- What it does: hooks over the rear lip of a pedal and holds it down, until the operator treads on it with a toe to let go.
- It sits on a latch body that swings 18° rearward about a pin, the datum. The body's top is 35 mm wide. It starts 11 mm ahead of the pin and 71 mm above it, and rises at 20° to 30 mm behind the pin.
- The pedal's lip is 5 mm thick and rises rearward at 30°. Latched, its upper rear edge lies 20 mm ahead and 57 mm above the pin. Overlap wanted: 8 mm.
- The lip presses with 0.6 kN, square to its surface.
- Coming down, the lip must push the latch aside by itself.
- Toe force up to 210 N, in work boots.
- Yearly need: 500.

Toe plate and hook can be one piece, laser-cut from 6 mm S355 and bent once. The flat, 120 x 68 mm, lies on the latch body at its 20° slope and is welded there. It is wide enough for a boot, and its rear corners are rounded to 8 mm.

In front, the last 19 mm is bent down by 35° to a claw. In place it stands at 55°, so its edge reaches 8 mm onto the lip. Its sloping back is the lead-in: the descending lip slides along it and pushes the latch rearward. An 18° swing moves the edge back by about 18 mm, clear of the lip.

The strain is greatest at the body's front edge, where 600 N acts on a 23 mm arm, 14 N m. Counting only the body's 35 mm width, that gives 65 N/mm². The bend has an inner radius of 8 mm, wider than the plate is thick, so it forms without cracking.

CAD program (OpenSCAD, mm):

```openscad
// Latch plate. Its front is bent down to a claw that holds the tread's lip; the claw's back is the lead-in by which the lip pushes it aside.
// Drawn with the flat level and y to the rear. The origin is midway across, where the undersides of flat and claw would meet if the bend were sharp.
// In place that point lies 16 mm ahead of the pin and 69 mm above it, and the flat rises rearward at 20°.

$fn = 96;
eps = 0.01;

LATCH_PLATE_W = 120;
LATCH_PLATE_L = 68;
LATCH_PLATE_T = 6;
LATCH_PLATE_R = 8;
CLAW_L = 19;
CLAW_ANGLE = 35;
CLAW_R = 8;

function polar(length, degrees, start = [0, 0]) =
    start + length * [cos(degrees), sin(degrees)];

function arc(r, from, to, centre, steps = 16) =
    [for (i = [0 : steps]) polar(r, from + (to - from) * i / steps, centre)];

tip = polar(-CLAW_L, CLAW_ANGLE);
bend = [CLAW_R * tan(CLAW_ANGLE / 2), -CLAW_R]; // centre of both bend radii

module section() {
    polygon(concat(
        [tip],
        arc(CLAW_R, 90 + CLAW_ANGLE, 90, bend),
        [[LATCH_PLATE_L, 0], [LATCH_PLATE_L, LATCH_PLATE_T]],
        arc(CLAW_R + LATCH_PLATE_T, 90, 90 + CLAW_ANGLE, bend),
        [polar(LATCH_PLATE_T, CLAW_ANGLE + 90, tip)]
    ));
}

// What a rounded rear corner leaves over
module corner_cutter() {
    translate([LATCH_PLATE_W / 2 - LATCH_PLATE_R, LATCH_PLATE_L - LATCH_PLATE_R, -eps])
        linear_extrude(LATCH_PLATE_T + 2 * eps)
            difference() {
                square(LATCH_PLATE_R + eps);
                circle(LATCH_PLATE_R);
            }
}

module plate() {
    difference() {
        rotate([90, 0, 90])
            linear_extrude(LATCH_PLATE_W, center = true)
                section();
        corner_cutter();
        mirror([1, 0, 0]) corner_cutter();
    }
}

plate();
```
